On one side of a robot's wrist, a reducer drives the tilt. Its rear end is exposed and needs a cover, and the same screws hold cover and reducer.

Depths run outward from the wrist body's face.
- Body: 206 mm across, eight M6 threads on a 172 mm circle, 14 mm deep
- Reducer flange: 186 mm across, from 0 to 12 mm, with clearance holes for those screws
- Reducer body: 134 mm across, reaching 20 mm
- The screws carry the reducer's peak torque of 540 Nm by friction
- Grease is filled on the axis, through an M8 thread
- The cover tilts with the wrist, close to workpieces: knocks, fume, splashes
- 200 a year

The screws must clamp the reducer's flange, not the cover's rim. So the cover seats on the flange at 12 mm, and its skirt stops 0.5 mm short of the wrist body. Each screw then resists 540/(8 × 0.086) = 785 N of slip with its full clamp on the joint.

I turn it from 6061-T6: every main surface is round, and at this volume a casting pattern would save little. The skirt is 10 mm thick and fits the flange with 0.05 mm of play, which centres the cover. Inside, a 138 mm recess to 22 mm clears the reducer by 2 mm.

Under the sunk screw heads 13 mm of metal remains. The end wall is 10 mm thick. A ring 4 mm deep, from 44 to 140 mm across, takes out about 0.15 kg and leaves the full 10 mm in the middle for the grease plug's thread.

The model, in OpenSCAD:

```openscad
// Wrist cover.

$fn = 96;

LEAD_IN = 0.5;
SLIP = 0.05;  // play of pilots
CLEAR_6 = 6.6;

// cycloidal reducer, flange 186, 70 to 1, 270 N m
REDUCER_BODY = 134;
REDUCER_FLANGE_D = 186;
REDUCER_FLANGE_FROM = 38;
CASE_CIRCLE = 172;
CASE_SCREWS = 8;

BARREL_R = 103;
COVER_Y = -110;
CORE_Y = 40;
BARREL_Y = -CORE_Y - REDUCER_FLANGE_FROM;
COVER_T = BARREL_Y - COVER_Y;

COVER_START = 0.5;
FLANGE_END = 12;
BODY_END = 22;
DISH_D = 140;
DISH_DEPTH = 4;
ISLAND_D = 44;
HEAD_D = 11;
HEAD_SEAT = 25;
GREASE_PLUG_D = 8;

eps = 0.01;

module bolt_circle(diameter, count, start = 0) {
    for (k = [0 : count - 1])
        rotate([0, 0, start + 360 * k / count])
            translate([diameter / 2, 0, 0])
                children();
}

module rod(diameter, start, end) {
    translate([0, 0, start])
        cylinder(d = diameter, h = end - start);
}

// The turned cover, with lead-ins at its ends and shoulders.
module turned() {
    flange_r = (REDUCER_FLANGE_D + SLIP) / 2;
    body_r = (REDUCER_BODY + 4) / 2;

    rotate_extrude($fn = 360)
        polygon([
            // outside
            [BARREL_R - LEAD_IN, COVER_START],
            [BARREL_R, COVER_START + LEAD_IN],
            [BARREL_R, COVER_T - LEAD_IN],
            [BARREL_R - LEAD_IN, COVER_T],
            // inside
            [0, COVER_T],
            [0, BODY_END],
            [body_r, BODY_END],
            [body_r, FLANGE_END + LEAD_IN],
            [body_r + LEAD_IN, FLANGE_END],
            [flange_r, FLANGE_END],
            [flange_r, COVER_START + LEAD_IN],
            [flange_r + LEAD_IN, COVER_START]
        ]);
}

module dished_face() {
    difference() {
        rod(DISH_D, COVER_T - DISH_DEPTH, COVER_T + eps, $fn = 360);
        rod(ISLAND_D, COVER_T - DISH_DEPTH - 1, COVER_T + 1, $fn = 180);
    }
}

difference() {
    turned();

    dished_face();

    bolt_circle(CASE_CIRCLE, CASE_SCREWS) {
        // screw heads
        rod(HEAD_D, HEAD_SEAT, COVER_T + eps);
        // screws
        rod(CLEAR_6, FLANGE_END - eps, HEAD_SEAT + eps);
    }

    // grease plug
    rod(GREASE_PLUG_D, BODY_END - eps, COVER_T + eps);
}
```
